Under each motor of the spray drone hangs a small nozzle boom, and this part carries it. No liquid runs through it.

Datum: the flat underside of the motor's housing, on the rotor's axis, z up. The housing has four M3 threads on a 26 mm circle, at 45°, and a drain hole 20 mm from the axis that must stay open; the hole is 3 mm wide. Below, a soft silicone sleeve joins the part to the boom. It has a 12 mm bore and spans z -86 to -114. The boom's own spigot fills its lower 12 mm, and an ear clamp 7 mm wide closes round the top end at z -92.

When the boom catches in the crop, the sleeve gives way; until then allow 50 N sideways at the clamp. Pesticide, sun and vibration. We need 8,000 a year.

A light hollow post in glass-filled nylon, moulded in one shot, suits 8,000 a year, and the spray does not corrode it. It tapers from 15.5 to 12.7 mm, which also gives the mould its draft, and the wall thins from 2 mm at the flange to 1.85 mm at the sleeve.

The stress peaks just below the ribs, 19 mm down: 50 N × 73 mm / 234 mm³ = 16 MPa, against about 110 MPa for the damp material. Four ribs, 16 mm high, lead the bending into a 3 mm flange, where a bare corner would crack first.

The flange is 36 mm across. Its edge lies 18 mm from the axis, just short of the drain hole, which begins at 18.5 mm.

The post ends at z -98, so 12 mm of it sits in the sleeve, with the clamp in the middle. There it is about 0.5 mm over the sleeve's bore and grips before the clamp is closed. The end is closed, so that spray does not collect inside, and its edge is bevelled to start the sleeve.

The part in CadQuery (millimetres):

```python
"""Stalk. Hangs from z = 0."""

import cadquery as cq

CLEAR = {3: 3.4, 4: 4.5, 5: 5.5, 6: 6.6}  # clearance holes
STALK_FLANGE_D, STALK_FLANGE_T, STALK_PCD, STALK_L, STALK_D = 36, 3, 26, 98, (15.5, 12.7)
STALK_RIB_T, STALK_RIB_H = 1.8, 16
BREAK_L = 28
BREAK_Z = -114

(top, low), wall = (d / 2 for d in STALK_D), 2

stalk = (
    cq.Workplane("XZ")
    .polyline([
        (top - wall, 0),
        (STALK_FLANGE_D / 2, 0),
        (STALK_FLANGE_D / 2, -STALK_FLANGE_T),
        (top, -STALK_FLANGE_T),
        (low, BREAK_Z + BREAK_L),
        (low - 0.15, 1 - STALK_L),
        (low - 0.8, -STALK_L),
        (0, -STALK_L),
        (0, wall - STALK_L),
        (low - wall, wall - STALK_L),
    ])
    .close()
    .revolve(360, (0, 0, 0), (0, 1, 0))
    .edges()
    .filter(lambda e: e.geomType() == "CIRCLE" and abs(e.radius() - top) < 0.01)
    .fillet(1.5)
)

# each rib tapers from the flange down into the wall
root = top - 1
reach, tip = STALK_FLANGE_D / 2 - 1, top - 0.5
rib = (
    cq.Workplane("XY", origin=(0, 0, -STALK_FLANGE_T))
    .moveTo((root + reach) / 2, 0)
    .rect(reach - root, STALK_RIB_T)
    .workplane(offset=-STALK_RIB_H)
    .moveTo((root + tip) / 2, 0)
    .rect(tip - root, STALK_RIB_T - 0.5)
    .loft()
)
for k in range(4):
    stalk = stalk.union(rib.rotate((0, 0, 0), (0, 0, 1), 90 * k))

stalk = (
    stalk.copyWorkplane(cq.Workplane("XY"))
    .polarArray(STALK_PCD / 2, 45, 360, 4)
    .hole(CLEAR[3])
)

result = stalk
```
